On each side of a child's prosthetic arm a plastic strut of the upper-arm cuff turns on a 5 mm steel sleeve, tapped M3, and this part keeps the strut from sliding off outward. The sleeve's end stands 0.4 mm above the floor of a round recess in the strut, 13.4 mm across and about 0.8 mm deep with a 5.2 mm hole in its middle, and an M3 button-head screw with a 5.7 mm head holds the part there. It may have to take the sideways weight of arm and load, about 9 N, it lives in sweat and against sleeves and skin, and we need 100 a year.

The part has to catch the strut without clamping it, so it's a plain washer that seats on the sleeve's end. Its 3.2 mm bore clears the M3 screw and is well under the sleeve's 5 mm, so the screw tightens steel on steel and the strut keeps its 0.4 mm of end play.

At 13 mm across it has 0.2 mm of clearance all round in the recess and overlaps the 5.2 mm hole by 3.9 mm. The 9 N then gives less than 0.1 MPa on the plastic.

It is 1.2 mm thick, so it stands 0.8 mm proud of the strut. A bevel 1.5 mm wide and 0.6 mm high leaves only 0.2 mm of upright edge to catch on cloth.

The steel is stainless 303 as specified, and that misses the need: it turns easily, but its sulphur lets sweat pit it and draw out nickel, which can give the child a rash. It must change to 316L, which resists sweat; at 100 a year the slower turning of 316L costs little. The cap is turned and parted off from bar with its visible face outward, then tumbled to take off the burrs.

The model, in CadQuery:

```python
"""Elbow cap."""

import cadquery as cq

CAP_D = 13
CAP_T = 1.2
CAP_BORE = 3.2
CAP_BEVEL = (1.5, 0.6)


def turned(profile):
    """Revolves a profile of radius and height about Z."""
    return cq.Workplane("XZ").polyline(profile).close().revolve(360, (0, 0), (0, 1))


cap = turned([(CAP_BORE / 2, 0), (CAP_D / 2, 0), (CAP_D / 2, CAP_T - CAP_BEVEL[1]), (CAP_D / 2 - CAP_BEVEL[0], CAP_T), (CAP_BORE / 2, CAP_T)])

result = cap
```
